Datum: the stand's vertical axis where it meets the top of a 6 mm steel plate; +y is the robot's rear.
- Holds a 170 g laser scanner above the chassis of an indoor guide robot, and locates the cover tube round it.
- Scanner: 66 mm across at its base and 70 mm higher up, the base 55 mm above the datum, with four M3 threads 6 mm deep on a 36 mm circle and a 4 mm cable from the middle of its base.
- Plate: 3.4 mm holes at (0, -28), (28, 0) and (-28, 0), reached from below.
- Cover tube: bore 71.3 mm over its lowest 16 mm, 75 mm above that. Two radial screws hold it, 7 mm up, at 45 and 225 degrees from +x.
- The cable leaves toward +y, 26 mm up.
- Loads: the scanner's weight and the jolts of floor joints.
- 100 a year.

A drum, open below, does the whole job: it lifts the scanner, centres the tube and lets the cable out. It is sintered in PA12, because the internal bosses and cross holes would need a mould with side cores, too much for 100 a year.

The outside is 70.8 mm across, so the tube has 0.25 mm all round. The wall is 2.5 mm and the top 3 mm. An M3 × 8 screw from inside then has 5 mm of thread in the scanner.

Three bosses, 12 mm across and 12 mm high, take tapping screws through the plate. Their inner edges lie 22 mm from the axis. The scanner's screw heads reach only to 21 mm, so a driver passes from below before the stand is mounted.

Two radial bosses, 8 mm across, take the tube's screws. Their flat outer ends lie 34.4 mm from the axis, where their edges stay within the wall. If they ended 1 mm further out, level with the drum's face, their edges would stand up to 0.23 mm proud of it and leave the tube only 0.02 mm, which is finer than sintering holds, so the tube could jam. The cable drops through a 16 mm hole in the top and leaves by a 14 mm hole at the rear.

The part in CadQuery (millimetres):

```python
"""Lidar stand. z = 0 is the floor, 76 mm below the datum on the steel plate's top."""

import cadquery as cq

WALL = 2.5  # of the drum
CLEAR = {3: 3.4, 4: 4.5, 5: 5.5, 6: 6.6}  # clearance holes
PILOT = 2.4
SLIT_Z = 156
SLIT_H = 12
CASTOR_H = 70  # from the floor to the steel plate's underside
DECK_Z, DECK_T = CASTOR_H, 6
DECK_TOP = DECK_Z + DECK_T
STAND_D = 70.8
STAND_FEET = [(0, -28), (28, 0), (-28, 0)]
LIDAR_H = 36
LIDAR_PITCH = 36
LIDAR_Z = SLIT_Z + SLIT_H - LIDAR_H - 1
TOWER_WAY = DECK_TOP + 26
WAY_D = 16
TOWER_SEATS = [45, 225]  # angles about the drum's axis


def seat(angle, d, low, high):
    """A radial boss or hole at a tower seat, from low to high along the way out of the drum's face."""
    return (
        cq.Workplane("YZ", origin=(STAND_D / 2 + low, 0, DECK_TOP + 7))
        .circle(d / 2)
        .extrude(high - low)
        .rotate((0, 0, 0), (0, 0, 1), angle)
    )


deck = cq.Workplane("XY", origin=(0, 0, DECK_TOP))
top = cq.Workplane("XY", origin=(0, 0, LIDAR_Z - 3))

stand = (
    deck.circle(STAND_D / 2)
    .extrude(LIDAR_Z - DECK_TOP)
    .cut(deck.circle(STAND_D / 2 - WALL).extrude(LIDAR_Z - 3 - DECK_TOP))
    .union(deck.pushPoints(STAND_FEET).circle(6).extrude(12))
)
for angle in TOWER_SEATS:
    stand = stand.union(seat(angle, 8, -11, -1))  # their flat ends stay within the wall, clear of the tube

stand = stand.cut(deck.pushPoints(STAND_FEET).circle(PILOT / 2).extrude(9))
for angle in TOWER_SEATS:
    stand = stand.cut(seat(angle, PILOT, -9, 1))

stand = (
    stand.cut(top.polarArray(LIDAR_PITCH / 2, 0, 360, 4).circle(CLEAR[3] / 2).extrude(3))
    .cut(top.circle(WAY_D / 2).extrude(3))
    .cut(cq.Workplane("XZ", origin=(0, 0, TOWER_WAY)).circle(7).extrude(-STAND_D))  # the lidar's cable
)

result = stand
```
